Under the lens of a laser welding head, this box guides a drawer with the protective glass, which operators swap often. Datum: beam axis on the flat face above, z along the beam.

- Above: a flange with M5 threads on 110 × 98.
- Drawer: 83.9 wide and 11.8 thick, front corners rounded to 9, lying against the upper face. Its aluminium side rails are 7 wide over an 88 long opening, and the glass has 0.1 of play beside them. It slides in from −x until its front is at x 58, and must be locked there against shaking.
- Beam: widens on its way down and needs 94 × 78 mm below the drawer, long side along x.
- Below: an air nozzle frame, 132 × 112, with M4 screws on 118 × 56.
- On the −y side: a guard plate with two M4 screws at x 44, z 21 and 34.
- On the +y side: two M4 screws at x 31 and 45, z 25.

Spatter and heat come from below. 100 a year.

The drawer needs a smooth, straight way with little play, so I mill the box from a 6061 block. It matches the nozzle frame at 132 × 112 mm and is 42 mm high.

The way is cut from the upper face: 84 mm wide, 12 deep and open at −x, which leaves the drawer 0.1 to 0.2 mm of play. The flange above closes it. An 8 mm wall at the +x end stops the drawer at x 58.

The side walls are 14 mm thick. An M5 lock screw passes through the −y wall and presses on the drawer at x −47, so one screw frees it. There the drawer's solid end, behind the opening, carries the force straight across to the other wall. Beside the opening 1 N·m, which presses with about 1000 N, would bend the drawer's side rail by 0.1 mm, onto the glass. On the solid end even 2 N·m narrows the drawer by less than 0.1 mm in all, and the glass has 0.1 mm on each side. The screw is tightened to 1 N·m, whose 1000 N hold the drawer with about 300 N of friction. The four long M5 screws run outside the way with 4 mm of metal between, and the lock screw's thread passes the nearest of them at 2.7 mm.

Below the drawer 30 mm of solid frame remain round a 94 × 78 mm beam opening. That is deep enough for the M4 threads of nozzle frame and guard. Two more M4 threads sit in the +y side.

The part in CadQuery (millimetres):

```python
"""Outlet box."""

import cadquery as cq

PITCH = {4: 0.7}
CLEAR = {5: 5.5}  # ISO 273 medium
COUNTERBORE = {5: 10}
OUTLET_BOX = (132, 112, 42)
OUTLET_CORNER = 9
BOX_APERTURE = (94, 78)
DRAWER_L = 116
DRAWER_W = 84
DRAWER_T = 12


def tapped(places, m, depth):
    """Cuts blind threads at the places on the stack. A blind thread is drilled three pitches deeper."""
    return places.cboreHole(m - PITCH[m], m, depth, depth + 3 * PITCH[m])


OUTLET_BOX_SCREWS = (110, 98)
KNIFE_SCREWS = (118, 56)
DRAWER_LOCK = (-47, DRAWER_T / 2 + 1)  # on the drawer's solid end; beside the opening it would bend the rail onto the glass
OUTLET_GUARD_SCREWS = [(44, 21), (44, 34)]

top = cq.Workplane("XY", origin=(0, 0, OUTLET_BOX[2]))
guard_side = cq.Workplane("XZ", origin=(0, -OUTLET_BOX[1] / 2, 0))
far_side = cq.Workplane("ZX", origin=(OUTLET_BOX[0] / 2 - 28, OUTLET_BOX[1] / 2, OUTLET_BOX[2] / 2 + 4))

# the drawer's way is open at the rear
front, rear = DRAWER_L / 2, -OUTLET_BOX[0] / 2 - 20
drawer = (
    cq.Workplane("XY", origin=((front + rear) / 2, 0, 0))
    .rect(front - rear, DRAWER_W)
    .extrude(DRAWER_T)
    .edges("|Z")
    .fillet(9)
)
aperture = cq.Workplane("XY").rect(*BOX_APERTURE).extrude(OUTLET_BOX[2]).edges("|Z").fillet(9)

box = (
    cq.Workplane("XY")
    .rect(OUTLET_BOX[0], OUTLET_BOX[1])
    .extrude(OUTLET_BOX[2])
    .edges("|Z")
    .chamfer(OUTLET_CORNER)
    .cut(drawer)
    .cut(aperture)
)

# screws
box = box.copyWorkplane(top).rarray(*OUTLET_BOX_SCREWS, 2, 2).cboreHole(CLEAR[5], COUNTERBORE[5], 6)
# knife threads
box = tapped(box.copyWorkplane(top).rarray(*KNIFE_SCREWS, 2, 2), 4, 13)
# side threads
box = tapped(box.copyWorkplane(far_side).pushPoints([(0, -7), (0, 7)]), 4, 9.5)
# guard threads
box = tapped(box.copyWorkplane(guard_side).pushPoints(OUTLET_GUARD_SCREWS), 4, 9)
# drawer lock
box = box.copyWorkplane(guard_side).pushPoints([DRAWER_LOCK]).hole(5, (OUTLET_BOX[1] - DRAWER_W) / 2 + 1)

result = box
```
